Lead engineer's note on the piston and rod of a double-acting air cylinder, 12.7 mm bore and 12.7 mm stroke. Datum is the face that meets the rear stop pad. The following go on it: a ring magnet 10 × 7 × 2 mm, bonded, which must never hit the pad; a piston seal for a 9.5 mm groove floor, 1.4 mm wide; and a cushion washer 10 × 4 × 1 mm, which meets the gland at 6.5 mm when the rod is fully out. The gland's bore is 4.76 mm and its seal lip is 4.46 mm across before fitting. The rod pulls a slide through a T-slot whose rear face lies at 23.9 mm: a 2 mm lip with a 3.3 mm slot, then a space 2 mm long and 6 mm wide. The rod needs 0.3 mm of float there. It sees 8 bar, damp air and end blows of 400 N. Quantity: 800 a year.

Piston and rod are one piece, so no joint can work loose under the blows. It is turned from 303 stainless, which resists damp air and barely disturbs the magnet's field. The rod is then ground to 4.72 mm.

From the datum come a 6.9 mm hub for the magnet, 2.3 mm long so that it meets the pad 0.3 mm ahead of the magnet, and then the 12.58 mm head with a groove 1.6 mm wide for the seal. A shallow groove at the rod's root, 4.2 mm across, holds the stretched-on washer and lets the grinding wheel run out.

The far end has a 2.7 mm neck, which gives the 0.3 mm of float in the 3.3 mm slot. It is the weakest section: 400 N / 5.73 mm² = 70 MPa, a light load for this steel. The head beyond it is 4.4 mm, small enough to pass the seal lip untouched, and a 0.5 mm taper then opens the lip onto the rod.

The part in FreeCAD (millimetres):

```python
"""Piston. Along z from the hub's face: hub, piston, rod, neck and head."""

import FreeCAD as App
import Part
from FreeCAD import Vector

LEAD = 0.3  # lead-in at fits and threads
BORE, STROKE = 12.7, 12.7
ROD_D, ROD_PLAY = 4.76, 0.04
SEAL_ROOT_D = 9.5
SEAL_GROOVE = 1.6
LAND = 0.8  # beside each groove
WELL_X = 0.8
ADJUSTER_HEAD_H = 1.9
PAD_H = 1.5
PAD_SUNK = 0.8
PAD_X = WELL_X + ADJUSTER_HEAD_H - PAD_SUNK
STOP_X = PAD_X + PAD_H
PISTON_D = BORE - 0.12
MAGNET_BORE = 7
MAGNET_H = 2
GLUE_GAP = 0.1  # on the diameter
HUB_D, HUB_L = MAGNET_BORE - GLUE_GAP, MAGNET_H + 0.3  # the hub meets the pad, and the magnet doesn't
GROOVE_Z = HUB_L + LAND
PISTON_L = GROOVE_Z + SEAL_GROOVE + LAND
BUMPER_H = 1
BUMPER_SEAT_D, BUMPER_SEAT_L = 4.2, 1.1  # a groove that keeps the bumper, and lets the wheel run out
PISTON_X = STOP_X + STROKE
GLAND_X = PISTON_X + PISTON_L + BUMPER_H
GLAND_WEB = 4.2
TAIL_GAP = 0.5
TAIL_X = GLAND_X + GLAND_WEB + TAIL_GAP + STROKE
T_LIP = 2
T_NECK_W = 3.3
T_HEAD_L = 2
ROD_HEAD_D, ROD_HEAD_L = 4.4, T_HEAD_L - 0.08  # it passes the cup's lip without touching it
ROD_NECK_D, ROD_NECK_L = T_NECK_W - 0.6, T_LIP + 0.3
ROD_TAPER_L = 0.5  # opens the cup's lip
ROD_END_Z = TAIL_X + T_LIP + T_HEAD_L - PISTON_X
ROD_NECK_Z = ROD_END_Z - ROD_HEAD_L - ROD_NECK_L

hub_r, r, rod_r, head_r = HUB_D / 2, PISTON_D / 2, (ROD_D - ROD_PLAY) / 2, ROD_HEAD_D / 2
seal_r, seat_r, neck_r = SEAL_ROOT_D / 2, BUMPER_SEAT_D / 2, ROD_NECK_D / 2
profile = [
    (0, 0), (hub_r - LEAD, 0), (hub_r, LEAD), (hub_r, HUB_L), (r - LEAD, HUB_L), (r, HUB_L + LEAD),
    (r, GROOVE_Z), (seal_r, GROOVE_Z), (seal_r, GROOVE_Z + SEAL_GROOVE), (r, GROOVE_Z + SEAL_GROOVE),
    (r, PISTON_L - LEAD), (r - LEAD, PISTON_L),
    (seat_r, PISTON_L), (seat_r, PISTON_L + BUMPER_SEAT_L), (rod_r, PISTON_L + BUMPER_SEAT_L),
    (rod_r, ROD_NECK_Z - ROD_TAPER_L), (head_r, ROD_NECK_Z),
    (neck_r, ROD_NECK_Z), (neck_r, ROD_NECK_Z + ROD_NECK_L), (head_r, ROD_NECK_Z + ROD_NECK_L),
    (head_r, ROD_END_Z - LEAD), (head_r - LEAD, ROD_END_Z), (0, ROD_END_Z), (0, 0),
]
face = Part.Face(Part.makePolygon([Vector(x, 0, z) for x, z in profile]))
piston = face.revolve(Vector(0, 0, 0), Vector(0, 0, 1), 360)

result = piston
Part.show(result)
```
